- Job: hold one end of the front idler axle above the deck of a tracked classroom robot.
- From the deck's top and its long edge: the axle is 3 mm steel, runs square to the edge, and has its centre 13 mm up. It turns in the bracket.
- The deck has 3.2 mm holes on a 5 mm grid, the first row 5 mm in from the edge. Holes lie 5 mm ahead of the axle and 5 mm behind it.
- A hexagonal post, 5 mm across flats, stands on the bracket over the hole ahead of the axle. Its foot must be 2 mm above the deck.
- The wheel's hub runs 0.3 mm outside the deck's edge.
- A jammed track pulls the axle back with up to 16 N at the bracket.
- Left and right are needed, 6,000 a year in all, preferably from one tool.

The post sets the foot's thickness at 2 mm. The rest is a gable, also 2 mm thick, standing flush with the deck's edge, as near to the wheel as the hub allows. It is moulded in ABS with a side pin for the axle hole.

The gable is 20 mm wide at the foot and narrows to a round crown of 3.5 mm radius, which leaves 1.9 mm of plastic round the 3.2 mm bore. The 16 N pull acts in the gable's own plane, where it is stiff: 16 x 11 / 133 gives about 1.3 MPa at its base.

Sideways it is thin, so a 1.6 mm gusset runs from the foot up its inner face, between the two screw holes. Two low ribs stiffen the foot's inner edge. The holes lie 5 mm each side of the axle, so the bracket turned round fits the other side.

The part in FreeCAD (millimetres):

```python
"""Idler bracket. The origin is on the deck's top, below the axle and 5 mm in from the deck's long edge, which lies at y = 5; z is up."""

import math

import FreeCAD as App
import Part
from FreeCAD import Vector

DRAFT, SEAT_DRAFT = 1, 0.6
M3_CLEAR = 3.2
GRID = 5
PLATE_T = 3
PLATE_Z = 16
DECK_Z = PLATE_Z + PLATE_T
BRACKET_L, BRACKET_W, BRACKET_T, BRACKET_CROWN = 20, 11.5, 2, 3.5
IDLER_Z = 32
WHEEL_BORE = 3.2


def outline(points):
    """A closed outline through the given points."""
    return Part.makePolygon(points + points[:1])


def panel(x0, x1, y0, y1, z):
    """A level rectangle at height z."""
    return outline([Vector(x0, y0, z), Vector(x1, y0, z), Vector(x1, y1, z), Vector(x0, y1, z)])


def drafted(x0, x1, y0, y1, z, h, taper):
    """A block on a level rectangle, its four sides leaning inwards by taper degrees."""
    d = h * math.tan(math.radians(taper))
    return Part.makeLoft([panel(x0, x1, y0, y1, z), panel(x0 + d, x1 - d, y0 + d, y1 - d, z + h)], True, True)


height, inner = IDLER_Z - DECK_Z, GRID - BRACKET_W

# gable that carries the axle
start, top, end = [
    Vector(BRACKET_CROWN * math.cos(math.radians(a)), GRID, height + BRACKET_CROWN * math.sin(math.radians(a)))
    for a in (27, 90, 27 + 126)
]
crown = Part.Arc(start, top, end).toShape()
sides = Part.makePolygon([end, Vector(-BRACKET_L / 2, GRID, BRACKET_T), Vector(BRACKET_L / 2, GRID, BRACKET_T), start])
gable = Part.Face(Part.Wire([crown] + sides.Edges)).extrude(Vector(0, -BRACKET_T, 0))
gable = gable.common(drafted(-BRACKET_L, BRACKET_L, GRID - BRACKET_T, GRID, BRACKET_T, 2 * height, SEAT_DRAFT))

base = Part.makeBox(BRACKET_L, BRACKET_W, BRACKET_T, Vector(-BRACKET_L / 2, inner, 0))

# twin ribs along the inner edge
ribs = [Part.makeBox(BRACKET_L, 1, 1.2, Vector(-BRACKET_L / 2, y - 0.5, BRACKET_T)) for y in (inner + 0.5, inner + 2.6)]

web = drafted(-0.8, 0.8, inner + 3.1, GRID - 1, BRACKET_T, height - 5, DRAFT)
slope = outline([
    Vector(-1, inner + 3, BRACKET_T + 1.2),
    Vector(-1, 2.4, height - 3),
    Vector(-1, 2.4, height),
    Vector(-1, inner + 3, height),
])
web = web.cut(Part.Face(slope).extrude(Vector(2, 0, 0)))

bracket = base.multiFuse([gable, web] + ribs).removeSplitter()

for x in (-GRID, GRID):
    bracket = bracket.cut(Part.makeCylinder(M3_CLEAR / 2, 2 * BRACKET_T, Vector(x, 0, -BRACKET_T)))
bracket = bracket.cut(
    Part.makeCylinder(WHEEL_BORE / 2, 3 * BRACKET_T, Vector(0, GRID - 1.5 * BRACKET_T, height), Vector(0, 1, 0))
)

result = bracket.removeSplitter()
Part.show(result)
```
